- Shuts an open recess in a powered leg joint, so that fingers and cloth can't reach a moving stop lug.
- Datum: the joint's axis and the flat face of the drive's chassis.
- The recess is a half ring in that face, out to a radius of 52 mm. The chassis ends at a radius of 56 mm.
- At each end the recess runs out through the chassis's rim, 9 mm wide. A plastic buffer for the lug fills it there, to 0.5 mm behind the face.
- A flange 70 mm across turns in the middle and passes through the part.
- The leg link swings past, 1.0 mm in front of the face. The lug turns 0.5 mm behind it.
- No load but a fingertip; sweat and wiping.
- Four joints per machine, 240 parts a year.

With only 1.0 mm between the chassis and the swinging link, the guard must be very thin and still resist a fingertip. That points to steel sheet. I use 0.46 mm stainless 304, which leaves 0.54 mm to the link and needs no coating against sweat.

A full ring is simpler than a half one and can't be fitted the wrong way round. Its bore is 71 mm, 0.5 mm clear of the flange all round. Its outside is 110 mm: it laps 3 mm onto solid metal beyond the recess and ends 1 mm inside the chassis's edge, where nothing can catch it. Only at the recess's two ends has the ring's rim no metal under it, for 9 mm each: the slit there is 0.5 mm, too thin for a finger, and the buffer stands between it and the lug.

It is glued to the face, since there is no height for screw heads. The ring is laser-cut flat and passivated.

The part in CadQuery (millimetres):

```python
"""Stop guard."""

import cadquery as cq

HEAD_R = 59
CHASSIS_INSET = 3
SPLINE_D = 70
STOP_GUARD = (SPLINE_D + 1, 2 * (HEAD_R - CHASSIS_INSET - 1), 0.46)  # a ring that shuts the recess against fingers and cloth


def ring(bore, d, width):
    return cq.Workplane("XY").circle(d / 2).circle(bore / 2).extrude(width)


result = ring(*STOP_GUARD)
```
